Four strips under a pool robot herd dirt toward its suction mouth. Please design the strip. It goes into a blind slot in the robot's underside, 60 mm long, 3 mm wide and 6 mm deep, and is pushed in by hand. The underside rides 12 mm above the tiles.

The strip should reach close to the floor but keep at least 1.5 mm off it, bend over grout ridges and pebbles in both directions of travel, and spring back. The robot only pushes with about 2.5 N, so a stiff strip would stall it. It has to stay in its slot for years in chlorinated water, yet come out with a firm pull when it's worn. 160,000 a year.

Bending both ways with little force asks for a soft, symmetric blade, so this is one TPE moulding, parted in its middle plane.

The blade ends 2 mm above the tiles. It is 1.4 mm thick at the tip and 2 mm near the root, with about 8.5 mm free. A push at the tip bends it most sharply at the root, but the taper spreads the bend: halfway up, the blade still curves about 0.8 times as sharply. A flange 5 mm wide and 1.5 thick lies against the robot's underside and sets the depth.

Above the flange, two rows of barbs on each side measure 3.7 mm across in the 3 mm slot. They are squeezed by about 0.3 mm a side and slope toward the slot's floor, so the strip goes in more easily than it comes out. The top is tapered to find the slot. At 59.6 mm it is a little shorter than the slot, and it ends just short of its floor, so the flange seats first.

CAD program (CadQuery, mm):

```python
"""Squeegee."""

import cadquery as cq


def both(half):
    """Completes an outline that is symmetric about its second axis."""
    return [*half, *((-u, v) for u, v in reversed(half) if u)]


FLOOR_Z = 12
SQUEEGEE_L = 60
SQUEEGEE_T = 3
SQUEEGEE_DEEP = 6
SQUEEGEE_TIP_Z, SQUEEGEE_BLADE_T, SQUEEGEE_BARB = 2, 1.4, 0.35
FRONT = "YZ"  # outlines (y, z), pushed along x

half = SQUEEGEE_T / 2
barbs = [corner for z in (FLOOR_Z + 1.5, FLOOR_Z + 4) for corner in ((half - 0.2, z - 0.1), (half + SQUEEGEE_BARB, z))]
strip = (
    cq.Workplane(FRONT)
    .polyline(both([
        (SQUEEGEE_BLADE_T / 2, SQUEEGEE_TIP_Z),
        (half - 0.5, FLOOR_Z - 2),
        (half + 1, FLOOR_Z - 1.5),
        (half + 1, FLOOR_Z),
        (half, FLOOR_Z),
        *barbs,
        (half - 0.5, FLOOR_Z + SQUEEGEE_DEEP - 0.3),
    ]))
    .close()
    .extrude(SQUEEGEE_L / 2 - 0.2, both=True)
)

result = strip
```
